Sliding 22 mm along the axis of a robot tool changer, this part pushes twelve greased 14.288 mm balls (friction 0.12) outward to lock the tool. Heights are from the master's seating face: the ball centres stay at 13.7 mm and must go from 45.2 to 50.9 mm from the axis; from 48.8 mm they lift the tool and push back with 4.1 kN in all, against a thrust of at least 3.2 kN, and at the end 4.3 kN of thrust must give 23 kN outward. The balls must stay out if the thrust fails, even under vibration. It runs in an 88.2 mm bore over a floor at −7.4 mm with a trough from 71.8 mm across to the bore, down to −11 mm; a 21.98 mm rod, its end at −4.5 mm when back, holds it with an M12 screw; 400 a year.

Each ball presses on a point with about 2 kN, so the cam is 100Cr6, hardened to 58 HRC. It is turned, hardened and ground in one profile, then hard chromed except on the track and fits.

One slope can't do the whole job in 22 mm, so there are several:

- 45° brings the free balls out quickly.
- 24° lifts the tool with 4.1 kN × tan 30.8° = 2.4 kN of thrust. At 45° it would take 5.2 kN.
- 3.5° clamps: 4.3 kN / tan 10.3° gives 23.7 kN outward. It is shallow enough to hold by friction.

Between the last two lies a valley. If vibration shakes the cam back, the balls drop in, almost 0.5 mm below the crest, and stay out.

The 88.1 mm skirt runs in the bore with 0.1 mm of play. It is hollowed to 73 mm so that it sinks into the trough. A recess in the nose, 12 mm deep, hides the screw's head, and a 3.2 mm vent lets air out from behind.

The model, in build123d:

```python
"""Cam. Heights here are from its nose, which stands 11.5 mm above the master's seating face when the cam is back."""

from math import radians, tan
from build123d import *

EDGE, LEAD = 0.3, 0.5  # broken edge, lead-in chamfer
COLLAR_BORE = 88.2
MILLED_ROOT = 0.5
CAM_NOSE_D = 76.6
CAM_RECESS_D = 65.6
CAM_RECESS_DEPTH = 12
CAM_FILLET = 3
CAM_PLAY, CAM_T, CAM_SKIRT_BORE, CAM_HUB_T, CAM_SEAT_DEPTH = 0.1, 22.2, 73, 18.5, 2.5  # its skirt runs in the collar and takes the balls' side load
CAM_NOSE_L = 1
CAM_TAPERS = [  # from the nose back: angle to the axis, diameter at which it ends, radius there
    (45, 83.4, 1),  # brings the free balls out to the race
    (24, 87.7, 3),  # lifts the tool plate across the gap, and ends in the crest
    (20, 85.2, 4),  # falls back into the valley that traps the balls if the air fails
    (24, 87.55, 2)]  # closes the faces again
LOCK_TAPER = 3.5
VENT_R, VENT_D = 20.5, 3.2
CAM_SCREW_CLEAR = 13
ROD_D = 22
CAM_D = COLLAR_BORE - CAM_PLAY


def cam_track():
    """Corners of the cam's working face, from the skirt to the nose."""
    corners = [(CAM_NOSE_D / 2, -CAM_NOSE_L, MILLED_ROOT), (CAM_NOSE_D / 2, 0)]
    for angle, d, *rounding in [*CAM_TAPERS, (LOCK_TAPER, CAM_D)]:
        r, z = corners[0][:2]
        corners.insert(0, (d / 2, z - abs(d / 2 - r) / tan(radians(angle)), *rounding))
    return corners


CAM_TRACK = cam_track()


def section(profile):
    """Half section of a round piece: its corners as (radius, z), with a third number where a corner is rounded."""
    with BuildSketch(Plane.XZ) as sketch:
        Polygon(*[corner[:2] for corner in profile], align=None)
        for corner in profile:
            if len(corner) > 2:
                fillet(sketch.vertices().sort_by_distance(corner[:2])[0], corner[2])
    return sketch.sketch


CAM_SEAT = [(CAM_SCREW_CLEAR / 2, CAM_SEAT_DEPTH - CAM_HUB_T), (ROD_D / 2, CAM_SEAT_DEPTH - CAM_HUB_T, MILLED_ROOT), (ROD_D / 2, EDGE - CAM_HUB_T)]
CAM_PROFILE = [
    (CAM_D / 2 - EDGE, -CAM_T), (CAM_D / 2, EDGE - CAM_T), *CAM_TRACK, (CAM_RECESS_D / 2 + EDGE, 0), (CAM_RECESS_D / 2, -EDGE),
    (CAM_RECESS_D / 2, -CAM_RECESS_DEPTH, CAM_FILLET), (CAM_SCREW_CLEAR / 2 + LEAD, -CAM_RECESS_DEPTH), (CAM_SCREW_CLEAR / 2, -CAM_RECESS_DEPTH - LEAD),
    *CAM_SEAT, (ROD_D / 2 + EDGE, -CAM_HUB_T), (CAM_SKIRT_BORE / 2, -CAM_HUB_T, MILLED_ROOT), (CAM_SKIRT_BORE / 2, EDGE - CAM_T), (CAM_SKIRT_BORE / 2 + EDGE, -CAM_T)]

with BuildPart() as cam:
    revolve(section(CAM_PROFILE), Axis.Z)
    with Locations((-VENT_R, 0, -CAM_RECESS_DEPTH)):  # vent of the room behind the cam
        CounterSinkHole(VENT_D / 2, VENT_D / 2 + EDGE, counter_sink_angle=90)

result = cam.part
```
